Behind the front cover of a serving robot sits a laser scanner, 76 mm across, 41 high and 190 g, which looks out through a 32 mm high slot that guests' hands can reach; this piece carries it and shuts off the space behind the slot. Take the robot's centre line and the underside of the plate above as datum: the slot lies 1 to 33 mm below it, the scanner's axis 205 mm ahead of the centre, and its beam, 30 mm above its base, must run 18 mm below the plate. The scanner has four M3 threads on a 40 mm square, the plate has M4 threads 148 mm ahead at 72 and 104 mm to either side, and the cover's inside is a 494 mm square with 92 mm corner radii. Drinks may splash in; 150 a year.

Beam and base heights put the floor 48 mm below the plate. One folded sheet can be that floor, the back wall and the hanger, so I laser-cut and bend 2 mm 5052. The weight is trivial; the sheet only has to stop a hand.

The floor follows the cover's inside with a gap of 0.6 mm. The wall stands 164 mm ahead of the centre, 3 mm behind the scanner, and runs 490 mm wide, so it closes the slot's whole length. It ends 6 mm short of the plate, too little for a hand.

Two tabs, 52 mm wide, rise from the wall and fold back under the plate, with two 4.5 mm holes each. They point away from the scanner, so the screws go in from below, behind the wall, with the scanner in place.

The model, in OpenSCAD:

```openscad
// Scanner tray. Carries the scanner, and is floor and back wall to its slot, so that no hand gets in. The origin lies in its floor, on the robot's middle.

$fn = 96;

HALF = 250; // half the base's length and width
BASE_R = 95;
SKIRT_T = 3;
INNER = HALF - SKIRT_T;
GAP = 0.6; // where a cut edge meets a piece that is located elsewhere
CLEAR_3 = 3.4;
CLEAR_4 = 4.5;
THIN_T = 2; // brackets
UPPER_Z = 208;
UPPER_HALF = 245;
SCANNER_Y = 205;
SCANNER_Z = 160;
SCANNER_HOLES = 40;
// the tray that closes the scanner's slot from within
SCAN_BACK = 164;
SCAN_TAB = [52, 24];
SCAN_TAB_X = 88;
SCAN_SCREW_PITCH = 32;

SCAN_SCREWS = [
    for (side = [-1, 1], k = [-1, 1])
        [side * SCAN_TAB_X + k * SCAN_SCREW_PITCH / 2, SCAN_BACK - SCAN_TAB[1] + 8]
];

t = THIN_T;
reach = INNER - GAP;
high = UPPER_Z - SCANNER_Z;
foot = SCAN_BACK + t;
bend = high - 2 * t;
eps = 0.1;

function arc(r, from, to, centre) = [
    for (i = [0 : $fn / 4])
        let (a = from + (to - from) * i / ($fn / 4))
        centre + r * [cos(a), sin(a)]
];

// Section of a folded strip, its outer corner at the origin and its legs along +x and +y; the inner radius is one thickness.
module folded(leg_x, leg_y, thickness) {
    centre = [2 * thickness, 2 * thickness];
    polygon(concat(
        arc(2 * thickness, 180, 270, centre),
        [[leg_x, 0], [leg_x, thickness]],
        arc(thickness, 270, 180, centre),
        [[thickness, leg_y], [0, leg_y]]
    ));
}

// Extrudes a section in y and z along x, to both sides.
module across(width) {
    rotate([90, 0, 90])
        linear_extrude(width, center = true)
            children();
}

module floor_plate() {
    corner = BASE_R - SKIRT_T - GAP;
    translate([0, 0, -t])
        linear_extrude(t)
            difference() {
                intersection() {
                    offset(r = corner, $fn = 360)
                        square(2 * (reach - corner), center = true);
                    translate([-HALF, foot])
                        square([2 * HALF, HALF]);
                }
                for (x = [-1, 1], y = [-1, 1])
                    translate([x * SCANNER_HOLES / 2, SCANNER_Y + y * SCANNER_HOLES / 2])
                        circle(d = CLEAR_3);
            }
}

module back_wall() {
    across(2 * UPPER_HALF)
        translate([SCAN_BACK - t, -t])
            folded(foot - SCAN_BACK + 2 * t, bend, t);
}

module tab() {
    across(SCAN_TAB[0])
        translate([SCAN_BACK, high])
            rotate(180)
                folded(SCAN_TAB[1], high - bend + t + eps, t);
}

difference() {
    union() {
        floor_plate();
        back_wall();
        for (side = [-1, 1])
            translate([side * SCAN_TAB_X, 0, 0])
                tab();
    }
    for (p = SCAN_SCREWS)
        translate([p[0], p[1], high - t - eps])
            cylinder(d = CLEAR_4, h = t + 2 * eps);
}
```
